A track ring, round which a rope-winding platform orbits a tree, has to be carried on one side by the lid of the gripper box below it. The gap from the lid to the toothed ring under the track is 12 mm; the teeth's plate is 5 mm thick and the track above it can be tapped. Seen from the orbit axis, the track's bore has a radius of 97.5 mm, and the lid begins at 98 mm and is 6 mm thick here. Moving parts pass over the lid: a gear's tips at radius 106.5 mm, from 10.5 mm up; a guard from radius 107 mm, 7 mm up; and a bulge from radius 152 mm, 4 mm up. About 85 N rests on the track, up to 172 mm away on its far side. Two 1.2 mm switch leads must pass from track to lid. It works outdoors, and 50 are needed a year.

The load is 85 N × 0.172 m = 15 N·m, but the space is a step: tall only close to the bore, low everywhere else. So the saddle is a curved rib, 12 mm high and 8.5 mm wide, on a spreading foot 5.5 mm thick. The rib ends at radius 106, 0.5 mm inside the gear's tips; the foot stays 1.5 mm under the guard and ends short of the bulge.

Five M4 screws rise through the rib over an arc of 44° into the track, with their heads sunk 4.5 mm in the underside. Four M4 threads in the foot take screws from inside the lid. An M4 × 10 leaves only 4 mm of thread there, which is why the part is S355 and not aluminium. Two dowel holes locate it, and a 3 mm hole passes the leads. It is milled from above, then from below, tumbled and zinc plated.

The part in build123d (millimetres):

```python
"""Saddle."""

import math
from collections import namedtuple
from build123d import *

UP = (0, 0, 1)


def polar(radius, angle, centre=(0, 0)):
    return centre[0] + radius * math.cos(math.radians(angle)), centre[1] + radius * math.sin(math.radians(angle))


def both(*values):
    return [side * value for value in values for side in (1, -1)]


def circle_of(radius, angles, z, centre=(0, 0)):
    return [(*polar(radius, angle, centre), z) for angle in angles]


def level(spots, z):
    return [(spot[0], spot[1], z) for spot in spots]


Holes = namedtuple("Holes", "kind d depth way spots through sink", defaults=(False, 0))
PITCH = {2.5: 0.45, 3: 0.5, 4: 0.7, 5: 0.8, 10: 1.5, 12: 1.75}  # ISO metric coarse
CLEARANCE = {2.5: 2.9, 3: 3.4, 4: 4.5}
COUNTERBORE = {2.5: 5.3, 3: 6.4, 4: 7.5}  # for ISO 4762 heads; the M4 size leaves a wall of 1.25 to the saddle's bore
COUNTERSINK = 2.24  # ISO 10642 head, times the thread
CORE_EXTRA = 2  # pitches of core hole beyond a blind thread
PILOT_UNDER, PILOT_EXTRA = 0.2, 0.6  # the drilled hole before a reamer: so much smaller and deeper
GUIDE_SINK = 1
DOWEL_SLIP = 0.03
SMALL_CORNER_R = 3.5
BOX_H = 48
LEAD_WAY_W = 3
BORE_R = 97.5
RING_Z = 65
RING_GEAR_T = 5
GEAR_SCREW_R = 102.5
GATE_LEAD_ANGLE = 3.5
GATE_LEAD_AT = polar(GEAR_SCREW_R, GATE_LEAD_ANGLE)
SADDLE_HALF, SADDLE_SCREW_ANGLES, SADDLE_RIB_R, SADDLE_FOOT_R, SADDLE_FOOT_T = 25, [0, *both(7, 22)], 106, 112, 5.5
SADDLE_H = RING_Z - RING_GEAR_T - BOX_H
SADDLE_FOOT = [(102, -40), (115, -40), (145, -19), (145, 19), (115, 40), (102, 40)]
SADDLE_FOOT_SPOTS, SADDLE_DOWEL_SPOTS = [(x, y) for x, half in ((115, 27), (138, 14)) for y in both(half)], [(122, y) for y in both(15)]
SADDLE_SCREWS = Holes("counterbored", 4, SADDLE_H, UP, circle_of(GEAR_SCREW_R, SADDLE_SCREW_ANGLES, 0), True, 4.5)
SADDLE_HOLES = [SADDLE_SCREWS, Holes("tapped", 4, SADDLE_FOOT_T, UP, level(SADDLE_FOOT_SPOTS, 0), True),
                Holes("reamed", 3 + DOWEL_SLIP, SADDLE_FOOT_T, UP, level(SADDLE_DOWEL_SPOTS, 0), True), Holes("drilled", LEAD_WAY_W, SADDLE_H, UP, [(*GATE_LEAD_AT, 0)], True)]


def facing(spot, way):
    """A place at the spot whose -z runs along way."""
    return Plane(origin=spot, z_dir=-Vector(way)).location


def lead_in(d):
    return 0.3 if d > 2.5 else 0.2


def drill(*sets):
    """Cuts sets of holes into the piece that is being built."""
    for holes in sets:
        r, depth = holes.d / 2, holes.depth
        with Locations(*[facing(spot, holes.way) for spot in holes.spots]):
            if holes.kind == "countersunk":
                CounterSinkHole(CLEARANCE[holes.d] / 2, COUNTERSINK * r, depth, 90)
            elif holes.kind == "counterbored":
                CounterBoreHole(CLEARANCE[holes.d] / 2, COUNTERBORE[holes.d] / 2, holes.sink, depth)
            elif holes.kind == "guide":
                CounterSinkHole(r, r + GUIDE_SINK, depth, 90)
            else:
                Hole(r, depth)
            if holes.kind in ("reamed", "bored"):
                lead = lead_in(holes.d)
                Cone(r - lead, r + lead, 2 * lead, align=(Align.CENTER, Align.CENTER, Align.MAX), mode=Mode.SUBTRACT)
            if holes.kind == "tapped" and not holes.through:
                Hole(r - PITCH[holes.d] / 2, depth + CORE_EXTRA * PITCH[holes.d])
            if holes.kind == "reamed" and not holes.through:
                Hole(r - PILOT_UNDER / 2, depth + PILOT_EXTRA)


def outline(points, plane=Plane.XY):
    with BuildSketch(plane) as shape:
        with BuildLine():
            Polyline(*points, close=True)
        make_face()
    return shape.sketch


def band(inner, outer, half):
    """A sector of a ring, half degrees to each side of +x."""
    with BuildSketch() as sector:
        with BuildLine():
            rim, bore = CenterArc((0, 0), outer, -half, 2 * half), CenterArc((0, 0), inner, -half, 2 * half)
            Line(bore @ 0, rim @ 0)
            Line(bore @ 1, rim @ 1)
        make_face()
    return sector.sketch


with BuildPart() as saddle:
    with BuildSketch() as foot:
        add(outline(SADDLE_FOOT))
        add(band(BORE_R, SADDLE_FOOT_R, SADDLE_HALF))
        fillet(foot.vertices().filter_by(lambda v: abs(abs(v.Y) - SADDLE_FOOT[-1][1]) < 1e-6), SMALL_CORNER_R)
    extrude(amount=SADDLE_FOOT_T, dir=UP)
    extrude(band(BORE_R, SADDLE_RIB_R, SADDLE_HALF), amount=SADDLE_H, dir=UP)
    drill(*SADDLE_HOLES)

result = saddle.part
```
